A small gear on a gearmotor's shaft drives the wheel gear of an indoor robot. Distances count from the motor's front face.

- Shaft: 8 mm in diameter, 30 mm long, with a 3 mm wide key from 13 to 29 mm.
- Mating gear: 40 teeth, module 1.5, 20 degree pressure angle, 12 mm wide, from 9 to 21 mm; its axis lies 45 mm away.
- A fixed wall ends at 6 mm. The wheel's web begins at 42 mm.
- Torque: 1.5 N m in normal running, 4 N m at peak, in both directions.
- It must not creep along the shaft, and must come off for a motor change.
- Dry and dusty, with light grease.
- 100 a year.

The centre distance fixes the teeth: 2 × 45 / 1.5 − 40 = 20. At 4 N m the tooth force is 4 / 0.015 = 267 N, which bends a 12 mm wide tooth with about 46 MPa. Plain C45 carries that unhardened. The blank is turned and reamed, then hobbed.

The teeth are 13 mm wide, so they cover the mating gear with 0.5 mm to spare at each side. They are 0.1 mm thin at the pitch circle for backlash.

A broached keyway takes the torque. A set screw only stops creep, so M4 is enough. It needs a place clear of the teeth, so a 20 mm hub runs 9 mm beyond them, on the side toward the wheel, where there is room. The screw sits opposite the keyway and presses on the round shaft.

The model, in FreeCAD:

```python
"""Pinion. Z runs along the shaft toward the wheel; Z = 0, where the teeth begin, lies 8.5 mm from the motor's front face."""

import math
import FreeCAD as App
import Part
from FreeCAD import Vector

MODULE = 1.5
PINION_TEETH = 20
BACKLASH = 0.1
PINION_W, PINION_L, PINION_HUB, PINION_SET = 13, 22, 20, 17.5


def cos(angle):
    return math.cos(math.radians(angle))


def tan(angle):
    return math.tan(math.radians(angle))


def turned(points):
    """The half section of a round piece, from (diameter, z) points."""
    corners = [Vector(d / 2, 0, z) for d, z in points]
    return Part.Face(Part.makePolygon(corners + corners[:1]))


def involute(teeth):
    """A spur gear's outline, with a tooth on +X."""
    pitch = MODULE * teeth / 2
    base, root, tip = pitch * cos(20), pitch - 1.25 * MODULE, pitch + MODULE

    def flank(radius, tooth, hand):
        roll = math.acos(min(base / radius, 1))
        half = (math.pi * MODULE - 2 * BACKLASH) / (4 * pitch) + tan(20) - math.radians(20) - math.tan(roll) + roll
        angle = 2 * math.pi * tooth / teeth + hand * half
        return Vector(radius * math.cos(angle), radius * math.sin(angle), 0)

    edges, radii = [], (root, pitch, tip) if base < root + 0.3 else (base, pitch, tip)
    for k in range(teeth):
        if radii[0] > root:
            edges.append(Part.makeLine(flank(root, k, -1), flank(base, k, -1)))
        edges.append(Part.Arc(*(flank(r, k, -1) for r in radii)).toShape())
        edges.append(Part.makeLine(flank(tip, k, -1), flank(tip, k, 1)))
        edges.append(Part.Arc(*(flank(r, k, 1) for r in reversed(radii))).toShape())
        if radii[0] > root:
            edges.append(Part.makeLine(flank(base, k, 1), flank(root, k, 1)))
        edges.append(Part.makeLine(flank(root, k, 1), flank(root, k + 1, -1)))
    return Part.Face(Part.Wire(edges))


def keyed_bore(diameter, width, deep, length):
    """A chamfered bore with its DIN 6885 keyway on +X."""
    profile = turned([(0, 0), (diameter + 1, 0), (diameter, 0.5), (diameter, length - 0.5), (diameter + 1, length), (0, length)])
    bore = profile.revolve(Vector(0, 0, 0), Vector(0, 0, 1), 360)
    keyway = Part.makeBox(diameter / 2 + deep, width, length, Vector(0, -width / 2, 0))
    return bore.fuse(keyway)


pinion = involute(PINION_TEETH).extrude(Vector(0, 0, PINION_W))
pinion = pinion.fuse(Part.makeCylinder(PINION_HUB / 2, PINION_L)).removeSplitter()
pinion = pinion.cut(keyed_bore(8, 3, 1.4, PINION_L))
set_hole = Part.makeCylinder(4 / 2, PINION_HUB / 2 + 1, Vector(-PINION_HUB / 2 - 1, 0, PINION_SET), Vector(1, 0, 0))
pinion = pinion.cut(set_hole)

result = pinion.removeSplitter()
Part.show(result)
```
